- The pressure tube of one stage of an air cylinder; two per cylinder, 6,000 a year.
- Inside: a piston with seals and guide ring made for a 40 mm bore. It measures 13 mm over its two cushions and must travel 40 mm, +1.5/0. Its lips are 40.6 mm across when free.
- Ends: a 39.92 mm spigot enters 3.5 mm at each end. Its O-ring groove runs from 0.7 to 2.55 mm inside the joint.
- Corners: M6 tie studs on a 38 mm square, with 8.5 mm sleeves reaching 11.2 mm in.
- Return air crosses both joints through 3 mm holes, 24 mm from the axis and 25° to one side of the top. Around each hole a 4 x 1.5 mm O-ring, in a 7 mm recess in the neighbour, seals on the tube's end face.
- Magnetic T-slot switches, 6.1 mm wide and 5 mm high, on three sides.
- Neighbours are 54.5 mm square. Pressure 10 bar; oil mist.

The length follows from the travel: two spigots of 3.5 mm, 13 mm of piston and 40.5 mm of stroke make 60.5 mm. The extra 0.5 mm covers scatter.

Everything else runs the full length, so I extrude it in 6063-T6: six switch slots, four 9 mm corner voids and the air channel. Aluminium also lets the magnet's field through to the switches. There are two air channels, mirrored about the top, so that the tube fits either way round.

Between the lead-ins, the slots leave the thinnest wall, 2.1 mm. At 10 bar the hoop stress is 1 x 20 / 2.1 = 9.5 MPa, which is small for this alloy.

The saw-cut ends are faced and the bore is fine-bored, then the tube is anodised. Each end of the bore opens at 20° over 1.2 mm to 40.87 mm, wider than the free lips, so seals slide in without being cut.

The part in FreeCAD (millimetres):

```python
"""Barrel. Its axis is z, with one end at z = 0; the top is toward +Y."""

from math import cos, isclose, radians, sin, tan

import FreeCAD as App
import Part
from FreeCAD import Vector

BORE = 40
BARREL_SIZE = 54
SIDE_FLAT, SIDE_R, CORNER_R = 18, 20, 1  # the sides curve in beyond the flat
SLOT_PITCH, SLOT_FLOOR, SLOT_LIP, SLOT_R = 15, 21.7, 25.2, 0.4  # for T-slot proximity switches, 6.1 x 5
BARREL_SLOT = (5.1, 6.5)
BARREL_L = 60.5
SCREW_PITCH = 38
CORNER_VOID = 9
LEAD_IN, LEAD_ANGLE = 1.2, 20  # at each end of the bore; its mouth is wider than O-rings and lips
AIR_ANGLE = 25
CHANNEL_D = 3.2
CHANNEL_R = 24
BORE_MOUTH = BORE + 2 * LEAD_IN * tan(radians(LEAD_ANGLE))


def polar(r, angle=AIR_ANGLE):
    return r * sin(radians(angle)), r * cos(radians(angle))


CORNERS = [(sx * SCREW_PITCH / 2, sy * SCREW_PITCH / 2) for sx, sy in ((-1, 1), (1, 1), (1, -1), (-1, -1))]
CHANNEL, REAR_CHANNEL = polar(CHANNEL_R), polar(CHANNEL_R, -AIR_ANGLE)


def upright_edges(shape):
    return [e for e in shape.Edges if abs(e.tangentAt(e.FirstParameter).z) > 0.999]


def sensor_slots(slot, length):
    """The two sensor slots of the +X side, as a solid to cut away."""
    mouth, inside = slot
    parts = []
    for y in (-SLOT_PITCH / 2, SLOT_PITCH / 2):
        chamber = Part.makeBox(SLOT_LIP - SLOT_FLOOR, inside, length, Vector(SLOT_FLOOR, y - inside / 2, 0))
        chamber = chamber.makeFillet(SLOT_R / 2, upright_edges(chamber))
        opening = Part.makeBox(5, mouth, length, Vector(BARREL_SIZE / 2 - 2.5, y - mouth / 2, 0))
        parts.append(chamber.fuse(opening).removeSplitter())
    return Part.makeCompound(parts)


def on_lip(edge):
    c = edge.CenterOfMass
    return isclose(abs(2 * min(abs(c.x), abs(c.y)) - SLOT_PITCH), BARREL_SLOT[0], abs_tol=1e-6)


# The extruded outline: plain on top, two sensor slots in each other side.
side_y = SIDE_FLAT + SIDE_R
barrel = Part.makeBox(BARREL_SIZE, 2 * side_y, BARREL_L, Vector(-BARREL_SIZE / 2, -side_y, 0))
barrel = barrel.makeFillet(SIDE_R, upright_edges(barrel))
barrel = barrel.common(
    Part.makeBox(2 * BARREL_SIZE, BARREL_SIZE, BARREL_L, Vector(-BARREL_SIZE, -BARREL_SIZE / 2, 0))
)
corner_edges = [
    e for e in upright_edges(barrel) if isclose(abs(e.CenterOfMass.y), BARREL_SIZE / 2, abs_tol=1e-6)
]
barrel = barrel.makeFillet(CORNER_R, corner_edges)

slots = sensor_slots(BARREL_SLOT, BARREL_L)
for angle in (180, 270, 0):
    turned = slots.rotated(Vector(0, 0, 0), Vector(0, 0, 1), angle)
    barrel = barrel.cut(turned.Solids)
barrel = barrel.makeFillet(SLOT_R, [e for e in upright_edges(barrel) if on_lip(e)])

voids = [Part.makeCylinder(CORNER_VOID / 2, BARREL_L, Vector(x, y, 0)) for x, y in CORNERS]
channels = [  # two channels, so that it fits either way round
    Part.makeCylinder(CHANNEL_D / 2, BARREL_L, Vector(x, y, 0)) for x, y in (CHANNEL, REAR_CHANNEL)
]
bore_profile = Part.makePolygon([
    Vector(0, 0, 0),
    Vector(BORE_MOUTH / 2, 0, 0),
    Vector(BORE / 2, 0, LEAD_IN),
    Vector(BORE / 2, 0, BARREL_L - LEAD_IN),
    Vector(BORE_MOUTH / 2, 0, BARREL_L),
    Vector(0, 0, BARREL_L),
    Vector(0, 0, 0),
])
bore = Part.Face(bore_profile).revolve(Vector(0, 0, 0), Vector(0, 0, 1), 360)

result = barrel.cut(voids).cut(channels).cut(bore).removeSplitter()
Part.show(result)
```
